Please design the seal between a cable plug and its socket. It sits round the plug's shroud, 81.5 mm in diameter, against a flat flange 115 mm across, with a 1 mm fillet in the corner. Over two 36° arcs the flange is cut away outside 105 mm.

The socket's collar presses on it with a flat end, from 83 to 104 mm across. A groove cuts into that end from inside, for a key that reaches 46.75 mm from the axis. The collar's end is level with the socket's insert, which comes to rest on the plug's insert face, 3 mm in front of the flange. The joint must be watertight (IP67) by then, and a hand supplies the force. A locking ring with a 116.7 mm bore turns round the outside; its 6° ramps, 56 mm from the axis, draw the plug in.

The shroud will have a small bead just in front of the seal, but it must also stay put by itself when unplugged. It lives outdoors. Quantity: 20,000 a year.

Outdoor use points to EPDM, here a soft 40 Shore, compression moulded and parted at the edges of the back, clear of the sealing face.

The insert faces meet 3 mm in front of the flange. The gasket's sealing rib, 4 mm high, stands 1 mm proud of that plane and is squeezed 25 % when they touch. The rigid faces then stop any further squeeze.

With a flat face, 4 mm high, a hand couldn't close this joint. In 50 Shore rubber a 25 % squeeze takes at least 0.75 N/mm², which over the collar's 3,080 mm² makes 2.3 kN. At a friction of 0.2 that takes 65 Nm on the locking ring: 40 Nm on its ramps and 25 Nm where it bears on the flange's back, 54 mm from the axis. So the face under the collar is only 2.5 mm high, except for one round-topped rib, 1.2 mm wide and 97.5 mm across its middle. Stretched over the shroud, the rib is 99 mm across, between the key groove and the collar's outer edge. It takes most of the squeeze, so in 40 Shore rubber it presses with about 0.95 N/mm², which over its 370 mm² makes 0.35 kN, or 10 Nm on the ring; samples must confirm the torque and the seal.

At the bore, a lip 0.6 mm wide keeps the full 4 mm and meets the shroud's bead. It reaches 81 mm across, or 82.7 mm once stretched over the shroud, so it is clear of the collar.

The lowered face runs out to 104 mm, as far as the socket's collar reaches, and stays 0.5 mm clear of it. The rib's pressure stays inside 105 mm, where the flange supports the rubber all the way round. Beyond the lowered face the gasket tapers to 1.5 mm at its 115 mm edge.

Its free bore is 79.8 mm, 2 % under the shroud, so it holds on by its own stretch. A 1 mm chamfer at the back of the bore clears the fillet, and the gasket lies flat on the flange.

CAD program (build123d, mm):

```python
"""Face gasket, drawn in its place in the plug: the flange is at z = 212, and the socket presses from +z."""

from build123d import *

LENGTH = 290
SHROUD_R = 81.5 / 2
SHROUD_L = 75
FLOOR = LENGTH - SHROUD_L
FLANGE_R, GASKET_LAND_R, GASKET_RIM = 57.5, 52, 1.5
GASKET_T, GASKET_PROUD = 4, 1  # a socket squeezes it 25 % before its insert meets the floor
GASKET_STRETCH = 0.85  # its bore is 2 % under the shroud
GASKET_BASE, GASKET_LIP = 2.5, 0.6  # the lip meets the shroud's bead, inside the collar
GASKET_RIB_R, GASKET_RIB_W, GASKET_RIB_ROUND = 48.75, 1.2, 0.5  # only the rib seals: in 40 Shore, a hand can squeeze it
ROOT_FILLET = 1
GASKET_FACE = FLOOR + GASKET_PROUD
FLANGE_FRONT = GASKET_FACE - GASKET_T


def outline(*corners, plane=Plane.XZ):
    """A closed sketch through (u, v) or (u, v, corner radius)."""
    with BuildSketch(plane) as sketch:
        Polygon(*[c[:2] for c in corners], align=None)
        for u, v, radius in (c for c in corners if len(c) == 3):
            fillet(sketch.vertices().sort_by_distance((u, v, 0))[0], radius)
    return sketch.sketch


with BuildPart() as gasket:
    bore, base = SHROUD_R - GASKET_STRETCH, FLANGE_FRONT + GASKET_BASE
    rib_in, rib_out = GASKET_RIB_R - GASKET_RIB_W / 2, GASKET_RIB_R + GASKET_RIB_W / 2
    revolve(outline((bore, FLANGE_FRONT + ROOT_FILLET), (bore + ROOT_FILLET, FLANGE_FRONT), (FLANGE_R, FLANGE_FRONT),
                    (FLANGE_R, FLANGE_FRONT + GASKET_RIM), (GASKET_LAND_R, base),
                    (rib_out, base), (rib_out, GASKET_FACE, GASKET_RIB_ROUND), (rib_in, GASKET_FACE, GASKET_RIB_ROUND), (rib_in, base),
                    (bore + GASKET_LIP, base), (bore + GASKET_LIP, GASKET_FACE), (bore, GASKET_FACE)), Axis.Z)

result = gasket.part
```
